This lid closes the front of an outdoor mains charger's box: IP55, -25 to +40 °C, 30,000 a year. A car tyre may press on it at 2.2 bar. Datum: centre of the 94 × 200 mm seam (corners R12), z outward.

- Base: six M3 screws reach 6 mm past the seam at (±38.7, ±91.7) and (±40.2, 0). A 2.3 mm high gasket lies 2.2 mm inside the edge and round each screw, in a groove 2.2 wide and 2.8 deep; press it to 1.8.
- Display board: face at z = -1, 3.2 mm holes at x = ±24.5, y = -70, 14, 72, and x = 24.5, y = -60.5, 32. Eight lamps, 9.5 mm pitch, centred on y = -32.
- Front, at z = 15: panel 64 × 176 × 0.5; window 42 × 30 × 2 at y = 51; light guide, flange 79 × 9 × 2, one 6 × 3 stem per lamp; 9 mm key at y = 22, seal 23.1 across.

The tyre decides the shape. A plain 3 mm face, 86 mm between the walls, would see about 90 MPa (0.5 × 0.22 × 86² / 3²), more than polycarbonate stands. So fourteen cross ribs and two long ones, 2 mm thick and 11 mm deep, back the face. I estimate 41 MPa, still to be tested.

Seven of the cross ribs lie midway between lamps, so the light guide's stems pass without cutting them. The board's six screw posts stand where ribs cross, and two 3 mm pins locate it.

I mould the lid in flame-retardant PC, which insulates and stays tough in the cold. A tongue 1 mm high enters the 2.8 mm groove, so the gasket is pressed to 1.8 mm when the rims meet, however tight the screws. Blind 4 mm holes take heat-set inserts, so the box can be reopened.

The panel lies in a 0.5 mm recess. Window, light guide and key seal sit in pockets 2 mm deeper than it, and the wall is thickened behind them.

The part in CadQuery (millimetres):

```python
"""Lid, front up. Here z = 0 is the back of the box, so the seam, the brief's datum, lies at z = 45."""

from math import radians, tan
import cadquery as cq

WALL = 3
DRAFT = 0.6
PILOT_HOLE = 2.55
SCREW_BOSS = 6.4
BOX_W, BOX_L, BOX_R = 94, 200, 12
BOX_H, SEAM, RIM, GRAIN_DRAFT = 60, 45, 4.4, 2.5
CASE_SCREWS = [(s * x, y) for s in (-1, 1) for x, y in ((38.7, -91.7), (40.2, 0), (38.7, 91.7))]
GASKET_EYE = 4
TONGUE_W = 1.6
TONGUE_H = 1
PANEL_W, PANEL_L, PANEL_R, PANEL_T, PANEL_PLAY = 64, 176, 4, 0.5, 0.3
PANEL_Z, POCKET, LEDGE_Z = BOX_H - PANEL_T, 2, 54.9  # pockets for window, key seal and light guide
SCREEN_W, SCREEN_H, SCREEN_Y, WINDOW_LAP = 36, 24, 51, 3
BUTTON_Y = 22
BUTTON_D = 9
BUTTON_FLANGE = 22.6
RIM_GROOVE_W = 2
RIM_GROOVE_H = 1.5
BAR_Y, BAR_L, BAR_W, BAR_STEM, BAR_LAP = -32, 75, 5, 3, 2
LAMP_PITCH, STEM_L = 9.5, 6
LAMPS = [(0, BAR_Y + LAMP_PITCH * (k - 3.5)) for k in range(8)]
LID_RIBS, RIB_X, RIB_T, RIB_Z, RIB_ROOT = [*[BAR_Y + LAMP_PITCH * k for k in range(-5, 4)], 7.5, 14, 32, 72, 80], 24.5, 2, 46, 0.8
PCB = 1.6
FRONT_TOP = 44
FRONT_SCREWS = [(x, y) for x in (-RIB_X, RIB_X) for y in (LID_RIBS[1], LID_RIBS[-4], LID_RIBS[-2])]
FRONT_PINS = [(RIB_X, y) for y in (LID_RIBS[2], LID_RIBS[-3])]  # set the display under its window


def pegs(spots, d, z0, z1, draft):
    """Bosses or holes, d across at z0, that narrow by their draft toward z1."""
    high = abs(z1 - z0)
    way = cq.Vector(0, 0, 1 if z1 > z0 else -1)
    cones = [
        cq.Solid.makeCone(d / 2, d / 2 - high * tan(radians(draft)), high, cq.Vector(x, y, z0), way)
        for x, y in spots
    ]
    return cq.Workplane(obj=cq.Compound.makeCompound(cones))


def pilots(spots, z0, z1):
    """Cored holes for tapping screws."""
    return pegs(spots, PILOT_HOLE, z0, z1, DRAFT)


def plate(w, l, r, z, high, taper=0):
    """A plate with rounded corners, from z up (or down, if high is negative)."""
    outline = cq.Sketch().rect(w, l).vertices().fillet(r)
    return cq.Workplane("XY", origin=(0, 0, z)).placeSketch(outline).extrude(high, taper=taper)


def tub(inset, to, lean, edge):
    """The box's outline from the seam to a floor, drafted, with that edge rounded."""
    shape = plate(BOX_W - 2 * inset, BOX_L - 2 * inset, BOX_R - inset, SEAM, to - SEAM, lean)
    return shape.faces(">Z").edges().fillet(edge)


def seal_line(wide, z, high):
    """A band along the rim, with an eye round each case screw."""
    outer, inner = [
        plate(BOX_W - RIM + grow, BOX_L - RIM + grow, BOX_R + (grow - RIM) / 2, z, high)
        for grow in (wide, -wide)
    ]
    eyes = cq.Workplane("XY", origin=(0, 0, z)).pushPoints(CASE_SCREWS)
    return (
        outer.cut(inner)
        .union(eyes.circle(GASKET_EYE + wide / 2).extrude(high))
        .cut(eyes.circle(GASKET_EYE - wide / 2).extrude(high))
    )


def openings(z, high, round_screen, button, round_bar, bars=((0, BAR_Y),), long=BAR_L, wide=BAR_W):
    """Screen, button and light bar (or its stems), each with a margin."""
    screen = plate(SCREEN_W + 2 * round_screen, SCREEN_H + 2 * round_screen, 0.8, z, high)
    key = cq.Workplane("XY", origin=(0, BUTTON_Y, z)).circle(button / 2).extrude(high)
    slots = (
        cq.Workplane("XY", origin=(0, 0, z))
        .pushPoints(list(bars))
        .slot2D(long + 2 * round_bar, wide + 2 * round_bar, 90)
        .extrude(high)
    )
    return screen.translate((0, SCREEN_Y, 0)).union(key).union(slots)


ceiling = BOX_H - WALL
inside = tub(RIM - 0.8, ceiling, DRAFT, 7)
below_ribs = cq.Workplane("XY", origin=(0, 0, SEAM)).box(
    BOX_W, BOX_L, RIB_Z - SEAM, centered=(True, True, False)
)

# rounded cells between the ribs
room = inside.cut(below_ribs)
root = RIB_T / 2
tip = root - (ceiling - SEAM) * tan(radians(DRAFT))
for plane, spots, long in (("YZ", LID_RIBS, BOX_W), ("XZ", (-RIB_X, RIB_X), BOX_L)):
    for at in spots:
        rib = (
            cq.Workplane(plane)
            .workplane(offset=-long / 2)
            .polyline([(at - tip, SEAM), (at + tip, SEAM), (at + root, ceiling), (at - root, ceiling)])
            .close()
            .extrude(long)
        )
        room = room.cut(rib)
room = room.cut(pegs(FRONT_SCREWS, SCREW_BOSS, FRONT_TOP, ceiling, -1))
flanks = room.faces().filter(
    lambda face: abs(face.normalAt().z) < 0.1 and face.BoundingBox().zmax > ceiling - 1
)
room = flanks.edges().filter(lambda edge: edge.Center().z > RIB_Z + 0.1).fillet(RIB_ROOT)
room = room.union(inside.intersect(below_ribs))

case_bosses = pegs(CASE_SCREWS, 10, SEAM, BOX_H, -DRAFT).intersect(tub(1, BOX_H - 1, GRAIN_DRAFT, 9.5))
lid = (
    tub(0, BOX_H, GRAIN_DRAFT, 10.5)
    .cut(room)
    .union(case_bosses)
    .union(seal_line(TONGUE_W, SEAM, -TONGUE_H))
    .cut(pegs(CASE_SCREWS, 4, SEAM, SEAM + 10, DRAFT))  # for heat-set inserts
    .union(pegs(FRONT_SCREWS, SCREW_BOSS, FRONT_TOP, RIB_Z, -1))
    .cut(pilots(FRONT_SCREWS, FRONT_TOP, ceiling))
    .union(pegs(FRONT_PINS, 3, RIB_Z, FRONT_TOP - 2 * PCB, 2))
)

lid = lid.cut(
    plate(PANEL_W + 2 * PANEL_PLAY, PANEL_L + 2 * PANEL_PLAY, PANEL_R + PANEL_PLAY, BOX_H, -PANEL_T)
)
lid = lid.union(openings(ceiling, LEDGE_Z - ceiling, WINDOW_LAP + 2, BUTTON_FLANGE + 4, BAR_LAP + 2))
lid = lid.cut(openings(PANEL_Z, -POCKET, WINDOW_LAP + 0.2, BUTTON_FLANGE, BAR_LAP + 0.2))

# room for the light guide's gate
gate = (
    cq.Workplane("XY", origin=(BAR_W / 2 + BAR_LAP - 1, BAR_Y, PANEL_Z))
    .circle(4.5 / 2)
    .extrude(-POCKET)
)
rim_groove = (
    cq.Workplane("XY", origin=(0, BUTTON_Y, PANEL_Z - POCKET))
    .circle(BUTTON_FLANGE / 2)
    .circle(BUTTON_FLANGE / 2 - RIM_GROOVE_W)
    .extrude(-RIM_GROOVE_H)
)
lid = lid.cut(gate).cut(rim_groove)
lid = lid.cut(openings(PANEL_Z, LEDGE_Z - PANEL_Z, 0.5, BUTTON_D + 0.5, 0.2, LAMPS, STEM_L, BAR_STEM))

result = lid
```
